- **Job:** cover the front of a walking robot's left foot, from toe to ankle joint. 50 a year.
- **Datum:** the ankle joint's centre.
- **Base:** a flat plate, its top 56 below the centre, reaching 155 ahead and 53 to each side.
- **Fixing points:** 2.9 mm screws for plastic come up through the plate, 116 ahead at ±20 and 84 ahead at ±30. They reach 6.8 above the metal that they clamp.
- **Ankle:** the shin comes down between the sides of this cover. Its pin heads, 30 in diameter, reach 40 to each side. Another such head, on the roll axis, ends 40 ahead and should be hidden from the front.
- **Motion:** the foot tilts 35° up, 45° down and 20° to each side under the shin.
- **Trim:** two coloured panels are glued on, one at the toe and one along one side.
- **Surroundings:** dusty warehouse floor, knocks against racks.

This cover is a rounded hood with an opening that the shin moves in. I print it in PA12 powder, painted white, with a 3 mm wall that stands up to knocks.

It sits on the plate and ends 154 mm ahead, just inside the plate's edge, so the metal meets a rack first. Four 10 mm bosses stand over the screws, each with a 2.3 mm pilot hole 10 deep. No fixing shows from above.

The opening is 52 mm wide at 50 ahead and widens to 84 at 24 ahead. The sides end 18 ahead of the ankle, 3 mm in front of the side pin heads. In front of the roll axis stands a round tongue, 30 in diameter and 2.5 thick. It hides the pin head and stays 10 mm clear of it.

The toe panel and side panel each get a recess 1.2 mm deep. Toward the ankle the lower edge of the sides rises off the plate.

The part in FreeCAD (millimetres):

```python
"""Shoe left."""

import math
import FreeCAD as App
import Part
from FreeCAD import Vector

FAR = 400  # reach of a cut that goes right through


def paired(*spots):
    """The spots, then their mirror images in reverse: half an outline becomes a whole one."""
    return [*spots, *((-u, *rest) for u, *rest in reversed(spots))]


def box(u0, u1, v0, v1):
    """The corners of a rectangle."""
    return [(u0, v0), (u1, v0), (u1, v1), (u0, v1)]


ANKLE_Z = 68
SOLE, FOOT_PLATE = 4, 8
FOOT_TOP = SOLE + FOOT_PLATE - ANKLE_Z
SHOE_SCREWS = paired((20, -116), (30, -84))


def even_sided(*rows):
    """Rows of a symmetric body, from z, half width, y from, y to and the corner cuts."""
    return tuple((z, -half, half, *rest) for z, half, *rest in rows)


WALL, SEAM = 3, 0.8
REBATE = 1.2
DENT = 0.6
# A row is z, x from, x to, y from, y to, and how much the front and the rear corners are cut in x and y.
SHOE = even_sided((-58, 52, -154, 30, 16, 50, 10, 10), (-44, 51, -150, 30, 18, 50, 10, 10), (-26, 47, -120, 30, 20, 40, 10, 10),
                  (-12, 39, -84, 30, 18, 26, 10, 10), (-5, 30, -58, 30, 12, 14, 8, 8))
SOFT = 0.4  # 0.5 is fully rounded, less leaves facets

# Panels: azimuth in degrees round from the front, toward +x; the corners seen from there;
# and how far out from the body's axis it begins.
TOE_SEAM = (0, box(-40, 2, -46, -45), 100)
TOE_CAP = (40, ((-96, -52, 2), (-4, -52, 2), (6, -34, 6), (-10, -20, 6), (-64, -20, 6)), 50)
SHOE_TRIM = (-90, ((122, -54, 1), (84, -54, 2), (70, -42, 20), (22, -30, 2), (22, -22, 2), (74, -33, 30)), 20)
SHOE_MOUTH, SHOE_SIDE = -50, [(-FAR, -56), (-74, -56), (-60, -44, 10), (-18, -34, 4), (-18, 0), (-FAR, 0)]
BOSS_D, COVER_GRIP, PILOT = 10, 2.5, 2.3  # screw bosses of the covers; the pilot hole is for a 2.9 tapping screw
TRUNNION_HEAD_D = 30


def outline(corners, grow=0):
    """A polygon through (u, v) or (u, v, corner radius), grown all round by grow."""
    if sum(a[0] * b[1] - a[1] * b[0] for a, b in zip(corners, [*corners[1:], corners[0]])) < 0:
        corners = corners[::-1]
    points, turns = [Vector(c[0], c[1], 0) for c in corners], []
    for k, corner in enumerate(corners):
        p = points[k]
        a, b = (p - points[k - 1]).normalize(), (points[(k + 1) % len(points)] - p).normalize()
        turn = math.atan2(a.cross(b).z, a.dot(b))
        p = p + Vector(a.y + b.y, -a.x - b.x, 0) * (grow / (1 + a.dot(b)))
        r = max(corner[2] + grow * math.copysign(1, turn), 0) if len(corner) > 2 else 0
        if r:
            leg = r * math.tan(abs(turn) / 2)
            middle = p + (b - a).normalize() * (r / math.cos(turn / 2) - r)
            turns.append([p - a * leg, middle, p + b * leg])
        else:
            turns.append([p])
    edges = []
    for before, turn in zip([turns[-1], *turns], turns):
        if (turn[0] - before[-1]).Length > 1e-6:
            edges.append(Part.LineSegment(before[-1], turn[0]).toShape())
        if len(turn) > 1:
            edges.append(Part.Arc(*turn).toShape())
    return Part.Face(Part.Wire(edges))


def prism(rotation, start, end, face):
    """The face, drawn in XY, turned and drawn out along its normal."""
    way = rotation.multVec(Vector(0, 0, 1))
    face.Placement = App.Placement(way * start, rotation)
    return face.extrude(way * (end - start))


def seen_from(azimuth):
    return App.Rotation(Vector(0, 0, 1), azimuth) * App.Rotation(Vector(1, 0, 0), 90)


def region(azimuth, corners, start, grow=0):
    return prism(seen_from(azimuth), start, FAR, outline(corners, grow))


def contour(row):
    """The closed curve of one row: an octagon with blended corners."""
    z, x0, x1, y0, y1, fx, fy, bx, by = row
    corners = [Vector(x, y, z) for x, y in ((x0 + bx, y1), (x0, y1 - by), (x0, y0 + fy), (x0 + fx, y0),
                                            (x1 - fx, y0), (x1, y0 + fy), (x1, y1 - by), (x1 - bx, y1))]
    poles = []
    for k, c in enumerate(corners):
        a, b = c + (corners[k - 1] - c) * SOFT, c + (corners[(k + 1) % 8] - c) * SOFT
        poles.append((corners[k - 1] + c) * 0.5)
        for t in (SOFT / 2, 0.5, 1 - SOFT / 2):
            poles.append(a * (1 - t) ** 2 + c * (2 * t * (1 - t)) + b * t ** 2)
    points = [(poles[k - 1] + p * 4 + poles[(k + 1) % len(poles)]) * (1 / 6) for k, p in enumerate(poles)]
    curve = Part.BSplineCurve()
    curve.interpolate(Points=points, PeriodicFlag=True, Parameters=[float(k) for k in range(len(points) + 1)])
    return Part.Wire([curve.toShape()])


def evened(rows, count):
    """Rows at even steps, on curves that pass through the given ones and never overshoot them."""
    steps = [math.hypot(b[0] - a[0], max(abs(v - u) for u, v in zip(a[1:5], b[1:5]))) for a, b in zip(rows, rows[1:])]
    rates = [[(v - u) / h for u, v in zip(a, b)] for a, b, h in zip(rows, rows[1:], steps)]
    slopes = [rates[0], *([2 * p * q / (p + q) if p * q > 0 else 0 for p, q in zip(a, b)] for a, b in zip(rates, rates[1:])), rates[-1]]
    out = []
    for i in range(count):
        s, k = i * sum(steps) / (count - 1), 0
        while k < len(steps) - 1 and s > steps[k]:
            s, k = s - steps[k], k + 1
        t, h = s / steps[k], steps[k]
        out.append([(1 + 2 * t) * (1 - t) ** 2 * a + t * (1 - t) ** 2 * h * p + t * t * (3 - 2 * t) * b + t * t * (t - 1) * h * q
                    for a, b, p, q in zip(rows[k], rows[k + 1], slopes[k], slopes[k + 1])])
    return out


def skin(form, depth=0):
    """The form's body, or what lies deeper than depth under its surface; that runs past the open ends."""
    rows, last = [], len(form) - 1
    for k, row in enumerate(form):
        a, b = form[max(k - 1, 0)], form[min(k + 1, last)]
        sides = [row[i] + depth * math.hypot(1, (b[i] - a[i]) / (b[0] - a[0])) * (1 if i % 2 else -1) for i in range(1, 5)]
        past = depth / 10 * ((k == last) - (k == 0))
        rows.append((row[0] + past, *sides, *(cut - depth * (2 - math.sqrt(2)) for cut in row[5:])))
    return Part.makeLoft([contour(row) for row in evened(rows, 2 * len(rows))], True, False, False, 8)


# The form hollowed to a wall, with a boss from each seat out to it
seats = [Vector(x, y, FOOT_TOP) for x, y in SHOE_SCREWS]
columns = [Part.makeCylinder(BOSS_D / 2, FAR, seat) for seat in seats]
roof = Part.makeCylinder(FAR, 2 * WALL, Vector(0, 0, SHOE[-1][0] - WALL))
shoe = skin(SHOE).cut(skin(SHOE, WALL).cut([*columns, roof]))

shoe = shoe.common(prism(seen_from(90), -FAR, FAR, outline(SHOE_SIDE)))
mouth = outline(paired((26, SHOE_MOUTH, 8), (42, -24, 8), (42, 20)))
shoe = shoe.cut(prism(App.Rotation(), -FAR, FAR, mouth))

# the round tongue before the roll axis
tongue = Part.makeCylinder(TRUNNION_HEAD_D / 2, COVER_GRIP, Vector(0, SHOE_MOUTH - COVER_GRIP, 0), Vector(0, 1, 0))
shoe = shoe.fuse(tongue).removeSplitter()

# rebates of the panels
rebate_floor = skin(SHOE, REBATE)
for inset in (TOE_CAP, SHOE_TRIM):
    shoe = shoe.cut(region(*inset, grow=SEAM / 2).cut(rebate_floor))

# shallow seam in the shell's face
shoe = shoe.cut(region(*TOE_SEAM).cut(skin(SHOE, DENT)))

# For tapping screws that come from inside
shoe = shoe.cut([Part.makeCylinder(PILOT / 2, 10, seat) for seat in seats])

result = shoe
Part.show(result)
```
